This panel closes the right rear flank of a toy car. From the rear axle x runs rearward, from the middle plane y runs outward, and z is up from the floor; all in mm. It stands on a chassis flange at z 24.5, screwed from below at x -66 and 34.6, y 47. The tailgate's inner face is at x 35.5, with a screw hole at y 38.5, z 60. A wheel arch fills an opening with corners (x, z) -46.5, 27.5; -19.5, 59; 21.5, 59; 32, 39.3, and is screwed on from inside at -31, 58 and 31.5, 54, its tabs at y 45.5. The arch also carries the roof's pivot at 25.5, 71.5 and a dark quarter window behind the panel. The roof's lower edge is at z 80.5, with a cut-out of radius 23 round the pivot. The front door ends at x -78 low down and -65 at the top. A handle plugs in at -45, 67.5 with a 2 mm peg. The outer face is at y 52. Indoor use; 50,000 a year.

The panel has to look like a door and also keep the roof's pivot from moving outward. I mould it in ABS, painted red, as a tray with a 2 mm skin that opens inward, so it leaves the mould sideways.

The pivot sits high, far above the chassis screws, and a push on the roof would spread the panel there. So an arm reaches inboard to y 36 and takes a screw through the tailgate, 11.5 mm below the pivot. The two foot blocks have 1.8 mm pilots for 2.3 mm thread-forming screws. These holes and the arm's, also of 1.8 mm, lie across the mould's pull, so all three need core pins or a drilling jig.

The top edge stops at z 80, and a hump of radius 22.5 rises round the pivot. Because hump and roof cut-out share a centre, the 0.5 mm gap stays the same as the roof turns. An opening in the hump shows the dark plate behind as the quarter window. The arch opening is drawn 0.15 mm larger than the flare all round, but the draft leaves only about 0.1 mm to spare at the skin. Door seams are 0.4 mm deep, and a shallow dish lies behind the handle.

CAD program (build123d, mm):

```python
"""Right side panel."""

import functools
import math
from collections import namedtuple
from build123d import *

WALL = 2
DRAFT = 0.8
PILOT = 1.8
GRIP = 4.5
BOSS = 5
PEG_HOLE = 2.1
TYRE_R = 24.5
AXLE_Z = TYRE_R
SIDE_Y = 52
SILL_Z = 27.5
TAIL_X = 37.5
PANEL_SCREWS = [(-66, 47), (34.6, 47)]
TIE_SCREW = (38.5, 60)
ARCH_SCREWS = [(-31, 58), (31.5, 54)]
ROOF_HINGE = (25.5, 71.5)
HUMP_R = 22.5
HANDLE_AT = (-50, 67.5)
SIDE, PLAN, FRONT = "y", "z", "x"  # (x, z) along y; (x, y) along z; (y, z) along x
Disc = namedtuple("Disc", "u v d")


def disc(at, d):
    return Disc(at[0], at[1], d)


def rect(u0, u1, v0, v1, r=0):
    return [(u0, v0, r), (u1, v0, r), (u1, v1, r), (u0, v1, r)]


def shifted(outline, du, dv=0):
    return [(u + du, v + dv, *r) for u, v, *r in outline]


def corners(outline):
    """Each corner with the directions of the edges before and after it, and its radius."""
    points = [Vector(*corner[:2]) for corner in outline]
    for k, (point, corner) in enumerate(zip(points, outline)):
        yield point, (point - points[k - 1]).normalized(), (points[(k + 1) % len(points)] - point).normalized(), corner[2] if len(corner) > 2 else 0


def inset(outline, by):
    if isinstance(outline, Disc):
        return outline._replace(d=outline.d - 2 * by)
    hand = math.copysign(1, sum(a[0] * b[1] - a[1] * b[0] for a, b in zip(outline, outline[1:] + outline[:1])))
    moved = []
    for point, before, after, r in corners(outline):
        point += Vector(0, 0, hand).cross(before + after) * by / (1 + before.dot(after))
        moved.append((point.X, point.Y, r and max(r - by * math.copysign(1, hand * before.cross(after).Z), 0.15)))
    return moved


def spot(view, u, v, level):
    return Vector({SIDE: (u, level, v), PLAN: (u, v, level), FRONT: (level, u, v)}[view])


def sketch(view, outline, level):
    """The outline as a closed wire of lines and arcs at that level."""
    if isinstance(outline, Disc):
        return Wire.make_circle(outline.d / 2, Plane(spot(view, outline.u, outline.v, level), z_dir=spot(view, 0, 0, 1)))
    runs = []
    for k, (point, before, after, r) in enumerate(corners(outline)):
        half = math.acos(max(-1, min(1, before.dot(after)))) / 2
        room = 0.49 * min(math.dist(outline[k][:2], outline[j % len(outline)][:2]) for j in (k - 1, k + 1))
        reach = min(r * math.tan(half), room)
        run = [point - before * reach, point + (after - before).normalized() * reach * math.tan(half / 2), point + after * reach] if r else [point]
        runs.append([spot(view, p.X, p.Y, level) for p in run])
    edges = []
    for run, following in zip(runs, runs[1:] + runs[:1]):
        edges += [Edge.make_three_point_arc(*run)] if len(run) == 3 else []
        edges.append(Edge.make_line(run[-1], following[0]))
    return Wire(edges)


def blend(view, *sections, smooth=False):
    """A loft through (level, outline) sections."""
    return Solid.make_loft([sketch(view, outline, level) for level, outline in sections], ruled=not smooth)


def prism(view, outline, start, end, by=None):
    """An extrusion from level start to level end, drawn in there by the draft or by a given amount."""
    by = abs(end - start) * math.tan(math.radians(DRAFT)) if by is None else by
    if by == 0:
        return Solid.extrude(Face(sketch(view, outline, start)), spot(view, 0, 0, end - start))
    if isinstance(outline, Disc):
        return Solid.make_cone(outline.d / 2, outline.d / 2 - by, abs(end - start), Plane(spot(view, outline.u, outline.v, start), z_dir=spot(view, 0, 0, end - start)))
    return blend(view, (start, outline), (end, inset(outline, by)))


def through(view, outline, half=120):
    """A profile that runs right across a piece."""
    return prism(view, outline, -2 * half, 2 * half, 0)


def pad(view, start, end, *outlines, by=None):
    add([prism(view, outline, start, end, by) for outline in outlines])


def pocket(view, start, end, *outlines, by=None):
    add([prism(view, outline, start, end, by) for outline in outlines], mode=Mode.SUBTRACT)


def holes(view, start, end, d, *points):
    pocket(view, start, end, *(disc(point, d) for point in points), by=0)


def pilots(view, top, bottom, *points):
    """Holes for thread-forming screws; the deep ones are drafted."""
    deep = abs(bottom - top)
    if deep > GRIP:
        pocket(view, top, bottom, *(disc(point, PILOT + 0.06) for point in points), by=0.011 * deep)
    else:
        holes(view, top, bottom, PILOT, *points)


def bosses(view, foot, top, *points, floor=0.5):
    """Screw bosses, cored down to just above their feet."""
    pad(view, foot, top, *(disc(point, BOSS + abs(top - foot) * 0.02) for point in points))
    pilots(view, top, foot + math.copysign(floor, top - foot), *points)


REAR_FLARE = [(-46.5, SILL_Z), (-19.5, 59, 10), (21.5, 59, 8), (32, 39.3)]
QUARTER = [(7, 78.5, 0.8), (10.5, 86, 12), (18, 90.5, 12), (26.5, 91.5, 1), (28.7, 78.5, 3)]


@functools.cache
def make_side_panel_right():
    outline = [(-77, SILL_Z + 0.1), (-77, 46, 2), (-64.5, 76.3), (36.5, 76.3), (38.5, 66.5), (38.5, AXLE_Z), (31, AXLE_Z), (31, SILL_Z + 0.1)]
    inside = [(-75, 20), (-75, 45.6), (-60.5, 81), (45, 81), (45, 20)]
    with BuildPart() as panel:
        add(blend(SIDE, (45, outline), (SIDE_Y - 1, inset(outline, 0.1)), (SIDE_Y, inset(outline, 0.7))))
        pocket(SIDE, 44, SIDE_Y - WALL, inside)
        pad(SIDE, SIDE_Y - 1, SIDE_Y - WALL - 0.7, [(-76, 28.5), (-76, 45.7), (-63.9, 75), (-30, 75), (-30, 71), (-59.5, 71), (-70.5, 44.8), (-70.5, 28.5)], by=0)  # inner frame
        # shoulder strip and the hump round the roof's hinge
        pad(SIDE, 48.5, 50.5, [(-63.3, 74.8), (-61.5, 80, 1), (34.5, 80), (35.8, 74.8)], by=0)
        add(prism(SIDE, disc(ROOF_HINGE, 2 * HUMP_R), 48.5, 50.5, 0) & through(SIDE, [(0, 76), (0, 100), (32.5, 100), (35.3, 76)]))
        pocket(SIDE, SIDE_Y, 48, QUARTER)
        pocket(SIDE, 44, 53, [(-46.8, 20), *shifted(REAR_FLARE[:1], -0.3), *inset(REAR_FLARE, -0.15)[1:3], (32.3, 39.05), (32.3, 20)])
        # door seams, waist crease and the dish behind the handle
        pocket(SIDE, SIDE_Y + 0.1, SIDE_Y - 0.4, [(-73.5, 29), (-73.5, 45.5), (-61.3, 75), (-60.2, 75), (-72.5, 45.3), (-72.5, 29)], rect(-42, 33, 67, 68), rect(33.8, 34.8, 42, 75), by=0)
        pocket(SIDE, SIDE_Y + 0.1, SIDE_Y - 0.6, disc((HANDLE_AT[0] - 4, HANDLE_AT[1]), 8), by=0.7)
        pad(SIDE, 47, 51, rect(37, 41.5, 56, 66, 1))  # tail lamp
        for x, y in PANEL_SCREWS:
            pad(SIDE, SIDE_Y - 1.8, y - 2.5, rect(x - 2.2, x + 2.2, AXLE_Z - 0.04, 31.5))
        holes(PLAN, AXLE_Z - 1, 32, PILOT, *PANEL_SCREWS)
        y, z = TIE_SCREW
        pad(SIDE, SIDE_Y - 1.8, y - 2.5, rect(30, TAIL_X - WALL + 0.12, z - 2.3, z + 2.3))  # lies against the tailgate
        holes(FRONT, 29, TAIL_X, PILOT, TIE_SCREW)
        bosses(SIDE, SIDE_Y - 0.8, 45.5, *ARCH_SCREWS, floor=0.3)
        holes(SIDE, 49, 53, PEG_HOLE, (HANDLE_AT[0] + 5, HANDLE_AT[1]))
    return panel.part


result = make_side_panel_right()
```
